In the bucket linkage of an excavator model, a pair of links guides the pin that the bucket's cylinder pushes. One lies on each side of the stick.

Datum: the links' pivot in the stick; forward is towards the bucket.

- The pivot and the guided pin are 2 × 10 mm dowels, 11 mm apart. The links hold them; the pieces between, 6 mm wide, turn freely.
- The links swing from 42° above the rearward direction, over the top, to 28° above the forward direction.
- The bucket's pivot is 7.5 mm forward and 1 mm down. Its ears lie 3.2 to 4.5 mm from the stick's mid-plane and reach 2.9 mm from that pivot towards the links.
- Load: 54 N along the pair, pull or push, with the bucket fully curled.
- Indoor use; 50 links a year.

The bucket's ears run in the same lane as the links, and that decides the shape. With the linkage fully forward, the straight line between the link's pins passes 4.5 mm from the bucket's pivot. A straight link 4.2 mm wide would come within 2.4 mm, where the ear needs 2.9 mm. The link is therefore bowed by 3 mm, away from the ear.

The bow costs strength. Each link carries 27 N, which bends its middle by 27 × 3 = 81 N mm. At 1.3 × 4.2 mm that gives 21 MPa, plus 5 MPa of direct stress. Printed resin bears this, so no metal is needed. It is painted black.

The inner face lies 3.2 mm from the mid-plane, 0.2 mm clear of the pieces between. Bosses of 3.6 mm extend to 5 mm, flush with the dowels. Both holes are reamed to 1.98 mm in one jig, for a press fit.

The shape is symmetrical end to end, so one design, turned round, serves both sides.

The model, in FreeCAD:

```python
"""Tipping link, drawn lying rearward from its pivot in the stick: X points rearward, Z up, and Y = 0 is the stick's mid-plane.
Swung over the top to the front, its bow points up, away from the bucket's ear."""

import FreeCAD as App
import Part
from FreeCAD import Vector

PIN_TIGHT = 1.98
BOSS = 3.6
PLAY = 0.2
LUG_IN = 3
LUG_BOSS = 5
TIP_LINK = 11


def bowed(length, bow, width, thickness, y):
    """A round-ended link that sags by bow between its two pins."""
    r = width / 2
    radius = ((length / 2) ** 2 + bow**2) / (2 * bow)
    # From the right-hand pin to the link's outer edge: dx along X, dz downward
    dx = r * (length / 2) / radius
    dz = r * (radius - bow) / radius
    points = [
        Vector(-dx, y, -dz),
        Vector(length / 2, y, -bow - r),
        Vector(length + dx, y, -dz),
        Vector(length + dz, y, dx),
        Vector(length - dx, y, dz),
        Vector(length / 2, y, -bow + r),
        Vector(dx, y, dz),
        Vector(-dz, y, dx),
        Vector(-dx, y, -dz),
    ]
    edges = [Part.Arc(*points[i:i + 3]).toShape() for i in range(0, 8, 2)]
    return Part.Face(Part.Wire(edges)).extrude(Vector(0, thickness, 0))


ends = [Vector(0, 0, 0), Vector(TIP_LINK, 0, 0)]
along_y = Vector(0, 1, 0)

link = bowed(TIP_LINK, 3, 4.2, 1.3, LUG_IN + PLAY)
bosses = [
    Part.makeCylinder(BOSS / 2, 1, end + Vector(0, LUG_BOSS - 1, 0), along_y)
    for end in ends
]
pins = [Part.makeCylinder(PIN_TIGHT / 2, LUG_BOSS, end, along_y) for end in ends]

result = link.multiFuse(bosses).cut(pins).removeSplitter()
Part.show(result)
```
